Across the front of the robot's ball hopper we want a rail that ties its two sloping braces together, stops the balls and carries a small camera.

Work from the rail's middle. The braces are 25.4 mm square 6063 tubes, centred 310 mm to each side, and the rail lies across their top faces. The whole hopper drops between two uprights whose inner faces are 324.3 mm from the middle, with a 1.6 mm washer on each side.

The clear hopper floor turns up in a 22 mm edge, 1 mm behind the rail, and leans on it under load. In front, a camera bracket is riveted at mid-height, 18 mm to each side of the middle, with 4.8 mm blind rivets.

In a collision 2 kg of balls press forward with 80 N. Only one is made.

At 645.4 mm the rail ends flush with the braces' outer faces. That leaves exactly the washers' 1.6 mm at each upright, so the hopper still drops in.

The load is light. 80 N spread over 620 mm between the braces bends it by 6.2 N m, about 6 MPa in 25.4 mm square tube with a 1.5 mm wall. The height matters more: 25.4 mm backs the floor's 22 mm edge fully and gives the bracket a flat face.

I use 6063-T6, the braces' own alloy, for an easy weld. The tube is sawn square and drilled with two 5 mm holes in the front wall only. Blind rivets need no access from behind, so the back stays whole where the floor leans on it.

The model, in OpenSCAD:

```openscad
// Upper rail, drawn standing on end: its length runs along z from the rail's middle, and its front wall faces +x.

$fn = 96;

TUBE = 25.4;
WALL = 1.5;
HALF = TUBE / 2;
RIVET_HOLE = 5;
PACKING = 1.6;  // an M6 washer: the room left on each side where one welded frame bolts to another
TOWER_X = 337;
INSIDE = TOWER_X - HALF;
BRACE_X = INSIDE - PACKING - HALF;
CAMERA_RIVETS = [-18, 18];

start = -BRACE_X - HALF;
end = BRACE_X + HALF;

// A hole square to z, from the axis out through the front wall.
module cross_hole(d, z) {
    translate([0, 0, z])
        rotate([0, 90, 0])
            cylinder(d = d, h = TUBE);
}

difference() {
    translate([0, 0, start])
        linear_extrude(end - start)
            difference() {
                square(TUBE, center = true);
                square(TUBE - 2 * WALL, center = true);
            }
    for (z = CAMERA_RIVETS)
        cross_hole(RIVET_HOLE, z);
}
```
